Needed: a stiffener between a gantry column and its floor plate, on the side toward which the load leans. 90 a year.

Take the foot of the column's face as zero.
- The column is a 350 mm square tube with a 12 mm wall. The part stands upright on the middle of its face.
- The floor plate is level and 25 mm thick.
- A fillet weld runs round the column's foot and must stay unbroken.
- A sloping cover plate is fitted later. Its inner face runs from 605 mm out at floor level to the column at 1,000 mm up; the part must not touch it.
- Worst moment from the column: 11 kN m toward this side, to be carried by this part alone.
- Permanently joined, and hidden once the base is closed.

A thin tube wall dislikes a concentrated push, so height comes first. Over a welded edge of 580 mm, 11 kN m gives a peak line load of 6M/h² = 196 N/mm on the column's face; at half that height it would be four times as much. The gusset is 600 mm high.

Along the floor it runs 585 mm, 20 mm short of the cover's foot. If the whole moment bore on the tip, the force would be 11/0.585 = 19 kN. The tip is cut blunt, 20 mm high, and at 12 mm thickness its shear is 78 MPa, which S235 bears. A sharp tip would melt away in welding. The top ends 30 mm wide for the same reason.

The inner corner is cropped 20 × 20 mm, so that the column's foot weld passes under it. The sloping edge clears the cover by about 7 mm at the tip, and by more further up. It is flat and has no holes: one laser cut.

The model, in CadQuery:

```python
"""Long gusset, drawn lying flat: x runs out from the column's face, y up from the floor plate, z through the thickness."""

import cadquery as cq

PLATE = 10
RIB_T = 12
BASE_L = 1100
BASE_W = 820
BASE_SHIFT = -230
GUSSET_H = 600
TUBE = 350
HALF = TUBE / 2
SPREAD = {"long": BASE_L / 2 - BASE_SHIFT - HALF, "short": BASE_L / 2 + BASE_SHIFT - HALF, "side": BASE_W / 2 - HALF}

kind = "long"

toe = SPREAD[kind] - 2 * PLATE
result = (
    cq.Workplane("XY")
    .polyline([(0, 2 * PLATE), (2 * PLATE, 0), (toe, 0), (toe, 2 * PLATE), (3 * PLATE, GUSSET_H), (0, GUSSET_H)])
    .close()
    .extrude(RIB_T)
)
```
